Each carbide tooth on a stump cutter's disc needs a holder between tooth and disc.

- The disc is 30 mm thick, with pairs of 16.5 mm holes 40 mm apart. A holder covers one pair on one face, with another opposite.
- One hole passes this holder's tooth: an M16 shank 70 mm long, under a body 26 mm wide that must not turn.
- In the other hole the opposite tooth's shank comes through. Its nut, 24 mm across flats and 16.4 mm high, is tightened here with a socket.
- Cutting force: up to 3.2 kN on one tooth (the disc's 570 N m on an innermost tooth, 180 mm from the axis), with blows from stones.
- Room on the disc: 88 x 46 mm.
- Soil and chips scour it. It must be replaceable on site.
- 5,280 a year.

More than 5,000 a year of a small block that takes blows is work for a drop forging. I choose 42CrMo4, hardened and tempered after machining. The block is 84 x 44 x 20 mm, with 5 degrees of draft and rounded top edges that shed soil.

The tooth's seat is milled to 15 mm above the disc, as a slot 26.2 mm wide. Its walls, 5 mm high, hold the 26 mm body against turning. On the other side a round recess, 34 mm across, goes down to 6 mm above the disc. It takes the nut and leaves about 3 mm round its corners for a thin socket.

The clamped stack is 15 + 30 + 6 + 16.4 = 67.4 mm, so the 70 mm shank fills its nut. Two 16.5 mm holes pass the shanks. The teeth themselves clamp the holder, with no weld to grind off.

CAD program (CadQuery, mm):

```python
"""Pocket."""

import math
import cadquery as cq

SIDES = (-1, 1)  # left, right
POCKET = (84, 44, 20)
POCKET_STEP = 20
POCKET_SEAT = 15
NUT_SEAT = 6
NUT_ROOM = 34
TOOTH_W = 26
TOOTH_D = 16


def pocket_blank():
    """The forging's shape."""
    long, wide, high = POCKET
    lean = math.tan(math.radians(5))
    sections = [
        cq.Sketch()
        .rect(long - 2 * lean * z, wide - 2 * lean * z)
        .vertices()
        .fillet(12 - lean * z)
        .moved(cq.Location(cq.Vector(0, 0, z)))
        for z in (0, high)
    ]
    return cq.Workplane("XY").placeSketch(*sections).loft().faces(">Z").edges().fillet(2.5)


tooth_seat = (
    cq.Workplane("XY", origin=(POCKET_STEP, 0, POCKET_SEAT))
    .box(TOOTH_W + 0.2, 2 * POCKET[1], POCKET[2] + 1 - POCKET_SEAT, centered=(True, True, False))
)
nut_room = cq.Workplane("XY", origin=(-POCKET_STEP, 0, NUT_SEAT)).circle(NUT_ROOM / 2).extrude(POCKET[2])
bores = (
    cq.Workplane("XY")
    .pushPoints([(s * POCKET_STEP, 0) for s in SIDES])
    .circle((TOOTH_D + 0.5) / 2)
    .extrude(POCKET[2])
)

pocket = (
    pocket_blank()
    .cut(tooth_seat)  # keeps the tooth from turning
    .cut(nut_room)
    .cut(bores)
)

result = pocket
```
